This feeler stands on the head of a desk ornament shaped like an insect. Owners turn it by hand to change the insect's expression, and it stays as set.

- It plugs into a hole in the rubber back (60 Shore A), 0.5 mm wide and 6 mm deep, of which the first 0.4 mm is a dimple, 1.3 mm wide at the mouth. The mouth is the datum, 49.9 mm over the table. The hole leans 5° outward from upright.
- Its twin stands 10 mm to the right.
- Bare battery leads at 3 V pass about 1 mm to the right of it, up to 5 mm above the back. It must not touch them.
- The ornament may be 80 mm high, so 30 mm is free above the mouth.
- It should curl over forward and outward.
- Loads: its own weight, fingers, and a pull of 5 N along the hole.
- It is pushed in by jaws that need 4 mm of it.
- Fingers touch the free end.
- Dry rooms; 300 a year.

The live leads settle the lower part: the wire leaves the back straight for 10 mm, so it is well above them before it curves, whichever way it is turned. The same straight gives the jaws their grip.

Above that it curls through 168° in three arcs of 9.5, 6 and 4 mm radius. The tightening radii make an open hook that reaches about 11 mm to the side. Its top is some 18 mm above the back, well inside the 30 mm.

The material is 0.8 mm galvanised steel wire, bent and snipped. In the 0.5 mm hole about 5.6 mm of it is gripped. At an estimated 0.8 MPa and a friction of 0.7 that holds 0.8 x 3.14 x 0.8 x 5.6 x 0.7 = 8 N, to be tested. Its weight of about 0.14 g hardly loads the joint. The burr comes off both ends, for the sake of fingers and of the hole.

The part in OpenSCAD (millimetres):

```openscad
// Left antenna.
//
// The origin is the mouth of its hole. +x points out along the hole, and the wire curls toward -z,
// which is turned forward and outward once it is in place.

$fn = 96;

WIRE_D = 0.8;
WIRE_BURR = 0.15;  // taken off the snipped ends, so that they don't scratch and the buried one finds its seat
ANTENNA_SEAT = 6;  // buried length
tip = 1;
bends = [[10, 42, 9.5], [0, 53, 6], [0, 73, 4]];  // straight, angle, radius

bend_step = 1;  // degrees between the rings of a bend
start = [-ANTENNA_SEAT, 0, 0];

// Directions along the wire and toward the inside of its curl, after turning by angle a
function heading(a) = [cos(a), 0, -sin(a)];
function toward(a) = [-sin(a), 0, -cos(a)];

// Each ring is [centre, angle, radius]
function bent(at, a, i = 0) =
    i == len(bends)
    ? [
        [at + (tip - WIRE_BURR) * heading(a), a, WIRE_D / 2],
        [at + tip * heading(a), a, WIRE_D / 2 - WIRE_BURR]
    ]
    : let (
        straight = bends[i][0],
        angle = bends[i][1],
        radius = bends[i][2],
        pivot = at + straight * heading(a) + radius * toward(a),
        steps = ceil(angle / bend_step),
        arc = [
            for (k = [(straight > 0 ? 0 : 1) : steps])
                let (b = a + angle * k / steps)
                [pivot - radius * toward(b), b, WIRE_D / 2]
        ],
        end = pivot - radius * toward(a + angle)
    )
    concat(arc, bent(end, a + angle, i + 1));

// Skin through the rings, closed by a flat face at each end
module sweep(rings) {
    n = $fn;
    last = len(rings) - 1;
    points = [
        for (ring = rings, j = [0 : n - 1])
            let (t = 360 * j / n)
            ring[0] + ring[2] * (cos(t) * toward(ring[1]) + sin(t) * [0, 1, 0])
    ];
    sides = [
        for (k = [0 : last - 1], j = [0 : n - 1])
            let (next = (j + 1) % n)
            [k * n + j, (k + 1) * n + j, (k + 1) * n + next, k * n + next]
    ];
    ends = [
        [for (j = [0 : n - 1]) j],
        [for (j = [n - 1 : -1 : 0]) last * n + j]
    ];
    polyhedron(points, concat(sides, ends), convexity = 4);
}

sweep(concat(
    [
        [start, 0, WIRE_D / 2 - WIRE_BURR],
        [start + WIRE_BURR * heading(0), 0, WIRE_D / 2]
    ],
    bent([0, 0, 0], 0)
));
```
